The little finger of a prosthetic hand has a flat metal core, 4.5 mm thick, and needs a side plate that links it to the middle joint and gives the finger its gripping front and its back; 60 a year, indoors. Measured from the knuckle axis and the core's mid-plane, the core spans 7.15 mm to the front up to about 20 mm along and 6.95 to the back up to about 24, with 1.7 mm holes at 15.2 along, 5.3 front, and 17 along, 5 back, where a twin plate's 4.2 mm bosses meet it from the other side. The middle joint, 30 mm along, has a 7.3 mm wide bush on a 3 mm pin with a 4.6 x 1.1 mm head, steel followers run 2.35 to 3.56 mm from the mid-plane on both sides, aslant between the core's two holes from the back at the knuckle to the front at the middle joint, the knuckle's fixed cheeks reach 8.7 mm from its axis, and a knock puts about 140 N on this plate at the pin.

A flat side, a wrapped front and back, and bosses on the inside would take several milling set-ups. Powder-printed PA12 gives them in one piece without a mould.

The side lies from 4.6 to 7.25 mm off the mid-plane, which leaves the followers free. Two bosses reach in to the core at its holes, and the screws from the twin plate bite in them. They cross the followers' layer, one in front of the follower and one behind it, and clear it by 0.4 mm at the closest, with the finger fully bent. The front wraps across the core, 2.2 mm thick with eight small grip studs, and the back is 1.2 mm thick. Recesses clear the twin's bosses. The plate keeps more than 10 mm from the knuckle axis, outside the cheeks.

At the middle joint a 6 mm boss stands 0.15 mm from the bush, so the joint runs free. The pin bears over 2.3 mm: 140 / (3 x 2.3) = 20 MPa, which the nylon takes. Its hole is reamed after printing, and a recess lets the pin's head sit inside the surface.

CAD program (FreeCAD, mm):

```python
"""Short inner plate."""

import math
import FreeCAD as App
import Part
from FreeCAD import Vector

SHORT = 30
CORE_T = 4.5
PIVOT_D = 3
PLAY = 0.03
BUSH_L = 7.3
MIDDLE_HEAD, MIDDLE_SEAT, MIDDLE_BOSS_D = (4.6, 1.1), -6.1, 6  # the middle joint's shoulder screw: its head's diameter and height, and x of its seat
REAMED_OFF = 0.02
PHALANX_HALF, SIDE_X, PHALANX_FRONT, PHALANX_BACK, PHALANX_TOP_R = 7.25, 4.6, -9.3, 8.3, 7
SIDE_SCREWS, SIDE_BOSS_R = [(-5.3, 15.2), (5, 17)], 2.1
CORE_FRONT = -7.15
CORE_BACK = 6.95
CORE_GAP = 0.15
STUD_PITCH, STUD_R, STUD_H = 2, 0.65, 0.5
X = Vector(1, 0, 0)


def polar(r, angle, about=(0, 0)):
    return about[0] + r * math.cos(math.radians(angle)), about[1] + r * math.sin(math.radians(angle))


def side(y, z):
    """Point on the plate's inner face."""
    return Vector(-SIDE_X, y, z)


def front(x, z):
    """Point on the front wall's inner face."""
    return Vector(x, CORE_FRONT - CORE_GAP, z)


def rod(at, way, d, length):
    return Part.makeCylinder(d / 2, length, Vector(*at), way)


def block(x, y, z):
    return Part.makeBox(abs(x[1] - x[0]), abs(y[1] - y[0]), abs(z[1] - z[0]), Vector(min(x), min(y), min(z)))


MIDDLE_BOSS_X = BUSH_L / 2 + CORE_GAP
length = SHORT

pivot, pad, edge = (0, length), length - 11.5, SIDE_X - CORE_GAP

top_front = side(-PHALANX_TOP_R, length + 1)
top_back = side(*polar(PHALANX_TOP_R, 65, pivot))
back = side(PHALANX_BACK, length - 2)
lines = Part.makePolygon([back, side(PHALANX_BACK, 9.7), side(0, 10.3), side(PHALANX_FRONT, 14.5),
                          side(PHALANX_FRONT, length - 10), top_front])
arcs = [Part.Arc(top_front, side(*polar(PHALANX_TOP_R, 110, pivot)), top_back).toShape(),
        Part.Arc(top_back, side(6.9, length + 3.3), back).toShape()]
plate = Part.Face(Part.Wire(lines.Edges + arcs)).extrude(X * (SIDE_X - PHALANX_HALF))
plate = plate.makeFillet(2, [e for e in plate.Edges if e.BoundBox.XLength > 1 and e.BoundBox.ZMax < 15])
plate = plate.makeFillet(1.4, [e for e in plate.Edges if e.CenterOfMass.x < -PHALANX_HALF + 0.01])

wall = Part.makePolygon([front(-CORE_T / 2, 9.8), front(CORE_T / 2, 9.8), front(edge, 13), front(edge, pad),
                         front(-SIDE_X, pad), front(-SIDE_X, 13), front(-CORE_T / 2, 9.8)])
added = [Part.Face(wall).extrude(Vector(0, -(CORE_FRONT - CORE_GAP - PHALANX_FRONT + 0.2), 0))]
rows = int((pad - 13) / STUD_PITCH)
for i in range(4):
    for j in range(rows):
        at = Vector((i - 1.5) * STUD_PITCH, PHALANX_FRONT - 0.2, (13 + pad) / 2 + (j - (rows - 1) / 2) * STUD_PITCH)
        added.append(Part.makeCone(STUD_R + 0.1, STUD_R - 0.2, STUD_H - 0.1, at, Vector(0, -1, 0)))
added.append(block((-SIDE_X, edge), (CORE_BACK + CORE_GAP, PHALANX_BACK), (10.5, length - 5.9)))
removed = []
for y, z in SIDE_SCREWS:  # room for the outer plate's bosses
    removed.append(rod((CORE_T / 2 - CORE_GAP, y, z), X, 2 * (SIDE_BOSS_R + CORE_GAP), 4))
added.append(block((-CORE_T / 2, -SIDE_X), (3.5, CORE_BACK + CORE_GAP), (length - 10, length - 7.5)))  # bears on the core's end
added.append(rod((-SIDE_X, *pivot), X, MIDDLE_BOSS_D, SIDE_X - MIDDLE_BOSS_X))
removed.append(rod((-MIDDLE_BOSS_X, *pivot), -X, PIVOT_D + PLAY - REAMED_OFF, 4))
removed.append(rod((MIDDLE_SEAT, *pivot), -X, MIDDLE_HEAD[0] + 0.4, 2))
for y, z in SIDE_SCREWS:
    added.append(rod((-SIDE_X, y, z), X, 2 * SIDE_BOSS_R, SIDE_X - CORE_T / 2))
    removed.append(rod((0, y, z), -X, 1.25, 8))

plate = plate.multiFuse(added).removeSplitter()
result = plate.cut(removed).removeSplitter()
Part.show(result)
```
